- Holds a small hand-set slide block that aims the filler wire, and fixes it to the torch.
- Datum: the axis of the upright rod that carries the wire nozzle, at the block's mid-height; X away from the torch, Y along the pipe, Z up.
- Torch: a flat insulating wing at X −34, Y 9 to 29, Z −40 to −5, with M4 threads at Y 19, Z −30 and −18.
- Block: X −18 to 26, Y −13 to 30, Z ±36. It slides ±5 mm along Y. Its inner face has a groove 16 mm high (Z ±8) and 8 mm deep, closed at Y −6 and open at the back.
- An M6 clamp screw comes through the block along X at Y 18, Z 0, and reaches 9 mm past the groove's floor.
- A stuck wire pushes with up to 80 N, 78 mm below the datum.
- Heat and spatter; adjusted daily.
- 60 a year.

The arm has to guide the block along Y, clamp it and bridge the gap to the torch. One piece milled from 6061 does all three. It is anodised, because the block is moved on it daily.

A web 15.8 mm thick fills the space between wing and block. It stops 0.2 mm short of the block, so the clamp force goes through the guide alone. The guide is a tongue 15.9 mm high in the 16 mm groove, 21 mm long, and its end meets the groove's floor. The M6 thread in it is 12 mm deep for the 9 mm of screw.

Two countersunk M4 screws hold the web to the wing, with their heads flush, as the block passes right in front of them. Behind the block runs a back plate, 6 mm thick, from Y 37. The block reaches Y 35 at the end of its travel and so clears it by 2 mm.

The part in CadQuery (millimetres):

```python
"""Positioner arm."""

from math import radians, tan
import cadquery as cq


def both(half, middle=0):
    return (middle - half, middle + half)


TORCH_THREAD = 7.94
PITCH = {2: 0.4, 3: 0.5, 4: 0.7, 5: 0.8, 6: 1.0, TORCH_THREAD: 1.058, 8: 1.25, 10: 1.5, 16: 1.5}
CLEAR = {2: 2.4, 3: 3.4, 4: 4.5, 5: 5.5, 6: 6.6}
CSK = 2.24  # ISO 10642 head, in diameters
SHELL_WING = ((0, 28), (9, 29))  # it carries the wire positioner, so that the wire tilts with the torch
POSITIONER_X = 62
POSITIONER_Z = 30
POSITIONER = ((-18, 26), (-13, 30), both(36))
GUIDE_GROOVE = ((-18, -10), both(8))
ARM_WEB, ARM_BACK, ARM_TONGUE = (SHELL_WING[0][1] - POSITIONER_X, POSITIONER[0][0] - 0.2), (37, 43), (3, 24)
ARM_SCREWS_Z, CROSS_SCREW_Y = (0, 12), 18  # SHELL_WING and ARM_SCREWS_Z count from the torch's own zero, which lies at X -62, Z -30 here


def mid(span):
    return (span[0] + span[1]) / 2


def size(span):
    return span[1] - span[0]


def pad(x, y, z):
    """A block over three spans."""
    return cq.Workplane("XY").box(size(x), size(y), size(z)).translate((mid(x), mid(y), mid(z)))


def drill(at, d, depth):
    """A drill with its point, going from at along -X."""
    tip = depth + d / 2 * tan(radians(20))
    return (
        cq.Workplane("XY", origin=at)
        .polyline([(0, 0), (0, d / 2), (-depth, d / 2), (-tip, 0)])
        .close()
        .revolve(360, (0, 0), (1, 0))
    )


x, z = GUIDE_GROOVE
cross_screw = (x[1], CROSS_SCREW_Y, 0)
arm_screws = [(mid(SHELL_WING[1]), at - POSITIONER_Z) for at in ARM_SCREWS_Z]

result = (
    pad(ARM_WEB, (ARM_TONGUE[0], ARM_BACK[1]), POSITIONER[2])
    .union(pad((ARM_WEB[0], POSITIONER[0][1]), ARM_BACK, POSITIONER[2]))
    .union(pad((ARM_WEB[0], x[1]), ARM_TONGUE, both(z[1] - 0.05)))
    # Threads at their major diameter; a blind one is drilled three pitches deeper.
    .copyWorkplane(cq.Workplane("YZ", origin=cross_screw))
    .pushPoints([(0, 0)])
    .hole(6, 12)
    .cut(drill(cross_screw, 6 - PITCH[6], 12 + 3 * PITCH[6]))
    .copyWorkplane(cq.Workplane("YZ", origin=(ARM_WEB[1], 0, 0)))
    .pushPoints(arm_screws)
    .cskHole(CLEAR[4], CSK * 4, 90, size(ARM_WEB))
)
```
